- Stops rain from entering a servo's case round its lead socket. The board, with socket and seal on it, goes in from below and must come out again unharmed.
- Datum: centre of the case's base, y lengthwise, z up.
- Socket: 6.3 wide, 3.8 high, underside at z 3.1. Slots through its walls run inward from its mouth and end at y −14.4.
- Pocket in the case: from y −15.4 inward, and open to the case's room behind. Its roof ends at y −14.55, its side walls at about y −13.8. It is 7.5 wide at z 1.7 and 7.4 at its roof, z 7.45, with 0.5 mm radii in the upper corners.
- Below, the bottom cover and its cord seal close the pocket at z 1.7.
- The board begins at y −13.4.
- 20,000 a year.

The gap between socket and pocket is only about 0.55 mm, and the joint has to open again. A dry collar of soft silicone suits that better than a sealant.

Its wall is 0.7 mm when free, so the gap squeezes it by 21%. Of that, 0.1 mm lies on the outside and 0.05 mm in the hole, which is 6.2 × 3.7 mm and grips the socket while the board is lifted in. The outside follows the pocket's slight taper and its rounded upper corners.

The foot under the socket is 1.55 mm thick for a space of 1.4 mm, so the cover presses it shut and it meets the cord seal below.

The free collar is 1.85 mm long and ends 0.1 mm short of the board. Rubber keeps its volume: squeezed from a section of 22.4 mm² to 18.8 mm² all along, it would grow to about 2.2 mm. The pocket is open behind, so the collar can bulge into the case's room, above and below the board. It reaches about 0.9 mm past the ends of the socket's slots, and the pocket's side walls press it on the socket for the first 0.6 mm of that, so water in them stays outside. It is moulded with the parting line at one end face, away from the sealing faces.

CAD program (FreeCAD, mm):

```python
"""Socket seal. A dry rubber collar, lying on its back: y here is the height above the case's base, and z 0 is the inner end face, at y -13.5 in the case. It covers the socket's key slots, and its foot bears on the lower seal."""

import FreeCAD as App
import Part
from FreeCAD import Vector
from math import cos, radians, sin, tan

DRAFT = 0.5
LOWER_SEAM = 1.7
BOARD_T = 0.8
BOARD_Z = 2.3
BOARD_TOP = BOARD_Z + BOARD_T
SOCKET_W = 6.3
SOCKET_H = 3.8
SEAL_L = 1.85
SEAL_T = 0.55
SEAL_R = 0.5
SEAL_SQUEEZE, SEAL_GRIP = 0.1, 0.05  # into the case and on the socket: 21% in all


def drafted(height):
    """How far a wall leans in over this height."""
    return height * tan(radians(DRAFT))


def seal_outline(grow=0.0):
    """The pocket behind the window that takes the socket's seal, seen from outside."""
    low, high = LOWER_SEAM - grow, BOARD_TOP + SOCKET_H + SEAL_T + grow
    top = SOCKET_W / 2 + SEAL_T + grow  # half widths
    foot = top + drafted(high - low)
    r = SEAL_R + grow
    x, y = top - r * tan(radians((90 - DRAFT) / 2)), high - r  # centre of the corner's arc

    def corner(side, angle):
        """A point on the rounded corner at this side, 1 or -1."""
        a = radians(angle)
        return Vector(side * (x + r * cos(a)), y + r * sin(a), 0)

    middle = (90 + DRAFT) / 2
    left, right = Vector(-foot, low, 0), Vector(foot, low, 0)
    return Part.Face(Part.Wire([
        Part.LineSegment(left, right).toShape(),
        Part.LineSegment(right, corner(1, DRAFT)).toShape(),
        Part.Arc(corner(1, DRAFT), corner(1, middle), corner(1, 90)).toShape(),
        Part.LineSegment(corner(1, 90), corner(-1, 90)).toShape(),
        Part.Arc(corner(-1, 90), corner(-1, middle), corner(-1, DRAFT)).toShape(),
        Part.LineSegment(corner(-1, DRAFT), left).toShape(),
    ]))


seal = seal_outline(SEAL_SQUEEZE).extrude(Vector(0, 0, SEAL_L))
socket = Part.makeBox(
    SOCKET_W - 2 * SEAL_GRIP,
    SOCKET_H - 2 * SEAL_GRIP,
    SEAL_L + 2,
    Vector(-SOCKET_W / 2 + SEAL_GRIP, BOARD_TOP + SEAL_GRIP, -1),
)

result = seal.cut(socket)
Part.show(result)
```
